Closes the rear of a spray gun's barrel and backs up the spring that shuts its paint valve. The datum is the barrel's rear face; distances run forward into the barrel unless stated.

The barrel is 20 mm in diameter, with an M15 x 1 internal thread 9 mm deep. The spring is 10.8 mm outside and 26.6 mm long when free, with a rate of 36 N/mm. It pushes on a crossbar whose rear face is at 13 mm when the valve is shut and 11.2 mm when it is open.

The spring must give at least 160 N shut and no more than 240 N open. The cap comes off with a spanner for servicing. No paint pressure reaches it, but the gun is washed and handled every day, and it should be light. 4,000 a year.

For 160 N the spring must be squeezed at least 4.5 mm. I set its rear seat 9 mm behind the barrel's face, so it is 22 mm long when shut: 4.6 x 36 = 166 N, and 230 N when open.

That makes the cap a cup, with an 11.2 mm bore that keeps the spring straight and a 3 mm floor. It enters the barrel by 8 mm and stays 3.2 mm clear of the open crossbar.

An 18 mm shoulder stops on the barrel's face, so the spring's length doesn't depend on how far the cap is screwed in. A 13.2 mm relief lets the thread finish before the shoulder. Its 1 mm wall is loaded mostly by tightening: 5 N·m pulls it with about 5000 / (0.2 x 15) = 1,670 N, and the spring adds up to 230 N. That is 1,900 N on 38 mm², or 50 MPa; with at most 23 MPa of shear from the twist it comes to 64 MPa, against a yield of 276 MPa. So tighten the cap to 5 N·m.

Aluminium 6061-T6 is therefore ample, and light. The cap is turned, with two flats 15 mm across at the rear for a spanner, and anodised against washing.

CAD program (CadQuery, mm):

```python
"""Gun cap. z runs forward along the barrel, whose rear face is at z = GUN_BACK."""

import cadquery as cq

GUN_BACK = -30
GUN_CAP = [(0, -42), (15, -42), (18, -40.5), (18, GUN_BACK), (13.2, GUN_BACK), (13.2, -28), (15, -28), (15, -22.6), (13.8, -22),
           (11.2, -22), (11.2, -39), (0, -39)]
GUN_CAP_FLATS = (15, -43, -34)


def spun(profile):
    """A round body from (diameter, z) corners."""
    return (
        cq.Workplane("XZ")
        .polyline([(d / 2, z) for d, z in profile])
        .close()
        .revolve(360, (0, 0, 0), (0, 1, 0))
    )


def flats(across, z0, z1, turn=0):
    """Two spanner flats, square to x unless turned."""
    return (
        cq.Workplane("XY", origin=(0, 0, z0))
        .polarArray(across / 2 + 10, turn, 360, 2)
        .box(20, 60, z1 - z0, centered=(True, True, False))
    )


cap = spun(GUN_CAP).cut(flats(*GUN_CAP_FLATS, 90))

result = cap
```
